- Outer half of a slipping clutch in a toy robot's waist drive. It must drive normally both ways and give way when a child twists the torso.
- Depths are measured down from the wheel's upper face, along a fixed 2 mm steel shaft.
- Driven by a 10-tooth pinion, module 0.5, 20 degrees, shift +0.3, at 10.07 mm centres, from -0.45 to 2.55.
- Inner half: two opposed acetal leaves, 4.95 mm outside radius, from depth 1 to 3.1. Each carries a round bump of 0.9 mm radius centred 4.65 mm from the axis, and springs inward.
- Slip wanted at about 19 mN m here, in both directions.
- Another gear turns 0.1 mm above. Beside the wheel a post of 4.4 mm diameter, on the pinion's axis, rises to depth 2.65.
- 30,000 a year.

Thirty teeth suit the 10.07 mm centres. Inside the wheel I sink a cup of 5.2 mm radius for the leaves, with twelve V notches in its wall. An even number lets both opposed bumps drop in together.

The flanks lie only 30 degrees from the rim. One leaf always runs tip first, and on a steep flank it could dig in instead of riding out. Each bump springs in by 0.35 mm to pass. The slip torque still follows friction, so it has to be tested greased.

The cup and its web need 3.2 mm of depth and the teeth only 2.2. The last millimetre is a plain collar of 6.6 mm radius, because the neighbouring post comes within 7.87 mm of the axis and full teeth, which reach 7.92, would rub on it. About 0.9 mm of wall remains behind each notch.

Acetal suits the small teeth, and one moulding forms teeth, notches and the 2.1 mm bore. The leaves are acetal too, and that pair wears and squeaks when dry, so the cup and its notches must be greased at assembly. The bore is only as long as the 1 mm web.

The part in FreeCAD (millimetres):

```python
"""Clutch wheel, drawn upside down: z is the depth below its upper face."""

import math
import FreeCAD as App
import Part
from FreeCAD import Vector

LEAD_IN = 0.3  # chamfer at the mouth of a bore
MODULE = 0.5
PRESSURE_ANGLE = 20
BACKLASH = 0.05
WHEEL_SHIFT = -0.2
WHEEL_TIP = 1.05
WHEEL_TEETH = 30
WHEEL_W = 2.2
SHAFT_D = 2
GEAR_PLAY = 0.1
GEAR_BORE = SHAFT_D + GEAR_PLAY
CLUTCH_R = 5.2
CLUTCH_WEB = 1
CLUTCH_W = 3.2
CLUTCH_NOTCHES = 12
CLUTCH_CATCH = 0.35
BUMP_D = 1.8
CLUTCH_FLANK = 30  # degrees from the rim; shallow enough for the leaf that runs tip first to ride out too


def toward(point, length, angle):
    return point + Vector(length * math.cos(math.radians(angle)), length * math.sin(math.radians(angle)), 0)


def gear_outline(teeth, shift=0.0, addendum=1.0, dedendum=1.25, backlash=BACKLASH):
    """Involute teeth, the first one centred on +x; below the base circle their flanks are radial."""
    angle, pitch = math.radians(PRESSURE_ANGLE), MODULE * teeth / 2
    base, tip, root = pitch * math.cos(angle), pitch + MODULE * (addendum + shift), pitch - MODULE * (dedendum - shift)
    involute = lambda a: math.tan(a) - a
    thick = (MODULE * (math.pi / 2 + 2 * shift * math.tan(angle)) - backlash) / (2 * pitch) + involute(angle)
    half = lambda r: math.degrees(thick - involute(math.acos(min(base / r, 1))))
    flank = [root, base, (2 * base + tip) / 3, tip]
    edges = []
    for k in range(teeth):
        middle = 360 * k / teeth
        up = [toward(Vector(), r, middle - half(r)) for r in flank]
        down = [toward(Vector(), r, middle + half(r)) for r in flank]
        after = toward(Vector(), root, 360 * ((k + 1) % teeth) / teeth - half(root))
        edges += [
            Part.LineSegment(up[0], up[1]).toShape(),
            Part.Arc(up[1], up[2], up[3]).toShape(),
            Part.LineSegment(up[3], down[3]).toShape(),
            Part.Arc(down[3], down[2], down[1]).toShape(),
            Part.LineSegment(down[1], down[0]).toShape(),
            Part.LineSegment(down[0], after).toShape(),
        ]
    return Part.Face(Part.Wire(edges))


BUMP_AT = CLUTCH_R + CLUTCH_CATCH - BUMP_D / 2

flank = math.radians(CLUTCH_FLANK)
apex = Vector(BUMP_AT + BUMP_D / 2 / math.cos(flank), 0, CLUTCH_WEB)
corners = [apex, toward(apex, 1.4, 90 + CLUTCH_FLANK), toward(apex, 1.4, -90 - CLUTCH_FLANK), apex]
notch = Part.Face(Part.makePolygon(corners)).extrude(Vector(0, 0, CLUTCH_W - CLUTCH_WEB))

wheel = gear_outline(WHEEL_TEETH, WHEEL_SHIFT, WHEEL_TIP).extrude(Vector(0, 0, WHEEL_W))
wheel = wheel.fuse(Part.makeCylinder(13.2 / 2, CLUTCH_W - WHEEL_W, Vector(0, 0, WHEEL_W)))
wheel = wheel.cut(Part.makeCylinder(CLUTCH_R, CLUTCH_W - CLUTCH_WEB, Vector(0, 0, CLUTCH_WEB)))
for i in range(CLUTCH_NOTCHES):
    wheel = wheel.cut(notch.rotated(Vector(), Vector(0, 0, 1), 360 * i / CLUTCH_NOTCHES))
wheel = wheel.cut(Part.makeCylinder(GEAR_BORE / 2, CLUTCH_WEB))
lead_in = Part.makeCone(GEAR_BORE / 2 - 0.1, GEAR_BORE / 2 + LEAD_IN, LEAD_IN + 0.1, Vector(0, 0, CLUTCH_WEB - LEAD_IN - 0.1))
wheel = wheel.cut(lead_in)

result = wheel.removeSplitter()
Part.show(result)
```
